Please design the rim for a small robot's 67 mm tyre. The datum is the wheel's middle plane.

On the inboard side a brass hexagon, 12 mm across flats and 7 mm long, ends 1 mm inboard of that plane. An M4 × 8 screw with an 8 mm head comes in from outside; at least 5 mm of it must enter the brass. The tyre's beads have a free bore of 48.6 mm and are 3.2 mm wide, with outer faces 11 mm either side of the plane. A foam ring, 14 mm wide with a 47.5 mm bore, sits between them.

The wheel carries 24 N, and the motor can stall at 0.47 N m without the tyre slipping on the floor, so the tyre mustn't creep on the rim. It is the most visible part of the car and should look like a car wheel. We make 4,000 a year, and a mould is allowed.

At 4,000 a year, with a mould allowed and spokes wanted, this is injection-moulded ABS, which also takes a metallised finish. The rim is 52 mm over its lips and 25 mm wide.

The tyre is held by wedging. Each bead groove has a 49 mm seat, which stretches the bead by 0.4 mm, and is 2.8 mm wide, which squeezes it by 0.4 mm. A rib 51 mm across keeps the bead in, and the two ribs leave exactly 14 mm for the foam. The grooves are undercut, so two slides form them.

The hexagon pocket is 12.1 mm across and 6 mm deep. Its 2.2 mm floor is clamped between the brass and the screw's head, which leaves 5.8 mm of screw for the thread.

Twelve dished spokes join hub and barrel. They taper from about 2.7 mm wide with 1° of draft, and the barrel's bore opens both ways from a parting line under them. Its wall is about 1.5 to 1.7 mm at the bead seats.

CAD program (build123d, mm):

```python
"""Rim. z runs outboard from the rim's inboard face; the wheel's middle plane is at z = 12.5."""

import math
from build123d import *

RIM_D, RIM_W, BARREL_D, BARREL_BORE = 52, 25, 49, 45.4
LIP_T, BEAD_W, RIB_D, RIB_W = 1.5, 2.8, 51, 1.2
DRAFT = math.tan(math.radians(1))
HEX_AF, HEX_PLAY, HEX_Z, WEB_Z, WEB_T, HUB_R, HUB_HOLE = 12, 0.1, 5.5, 11.5, 2.2, 8.5, 4.2  # 12 mm model car hexagon
COLLAR_R, COLLAR_TOP = (4.3, 7), 15.5
SPOKES, SPOKE_W = 12, 2.8
SPOKE_ANGLES = [(k + 0.5) * 360 / SPOKES for k in range(SPOKES)]
SPOKE_TOP = [(COLLAR_R[1] - 0.5, COLLAR_TOP - 0.5), (16.5, 22.2), (BARREL_BORE / 2 + 0.8, 22.7)]  # radius, height
SPOKE_UNDER = [(HUB_R, 9), (16.5, 15), (BARREL_BORE / 2, 16)]


def polar(radius, angle):
    return Vector(radius * math.cos(math.radians(angle)), radius * math.sin(math.radians(angle)))


lip, seat, rib, bore = RIM_D / 2, BARREL_D / 2, RIB_D / 2, BARREL_BORE / 2
waist, hub_waist, face = SPOKE_UNDER[-1][1], SPOKE_UNDER[0][1], WEB_Z + WEB_T
groove = [(lip - 0.3, 0), (lip, 0.3), (lip, LIP_T - 0.1), (seat, LIP_T), (seat, LIP_T + BEAD_W),
          (rib, LIP_T + BEAD_W + 0.1), (rib, LIP_T + BEAD_W + RIB_W - 0.1), (seat, LIP_T + BEAD_W + RIB_W)]
thin = SPOKE_W / 2 - DRAFT * (RIM_W - HEX_Z)
with BuildPart() as dish:
    with BuildSketch(Plane.XZ):
        Polygon((SPOKE_TOP[0][0], face - 0.5), (HUB_R - 0.8, face - 0.5), (HUB_R - 0.8, hub_waist), *SPOKE_UNDER, (SPOKE_TOP[-1][0], waist), *SPOKE_TOP[::-1], align=None)
    revolve(axis=Axis.Z)
with BuildPart() as spokes:
    with BuildSketch(*[Plane(polar(SPOKE_TOP[0][0] - 0.5, a), x_dir=polar(1, a + 90), z_dir=polar(1, a)) for a in SPOKE_ANGLES]):
        Polygon((-SPOKE_W / 2, HEX_Z), (SPOKE_W / 2, HEX_Z), (thin, RIM_W), (-thin, RIM_W), align=None)
    extrude(amount=lip)
    add(dish.part, mode=Mode.INTERSECT)
with BuildPart() as rim:
    with BuildSketch(Plane.XZ):
        Polygon((bore + DRAFT * waist + 0.7, 0), *groove, *[(r, RIM_W - z) for r, z in groove[::-1]],
                (bore + DRAFT * (RIM_W - waist) + 0.3, RIM_W), (bore + DRAFT * (RIM_W - waist), RIM_W - 0.3), (bore, waist), (bore + DRAFT * waist, 0.7), align=None)
        Polygon((HUB_HOLE / 2, HEX_Z), (HUB_R - 0.1, HEX_Z), (HUB_R, hub_waist), (HUB_R - 0.15, face), (COLLAR_R[1], COLLAR_TOP),
                (COLLAR_R[0] + 0.1, COLLAR_TOP), (COLLAR_R[0], face), (HUB_HOLE / 2, face), align=None)
    revolve(axis=Axis.Z)
    fillet(rim.edges().filter_by(GeomType.CIRCLE).filter_by(lambda e: abs(e.radius - seat) < 0.01), 0.4)
    add(spokes.part)
    with BuildSketch(Plane.XY.offset(WEB_Z)):
        RegularPolygon((HEX_AF + HEX_PLAY) / 2, 6, major_radius=False)
    extrude(amount=HEX_Z - WEB_Z, taper=-0.6, mode=Mode.SUBTRACT)

result = rim.part
```
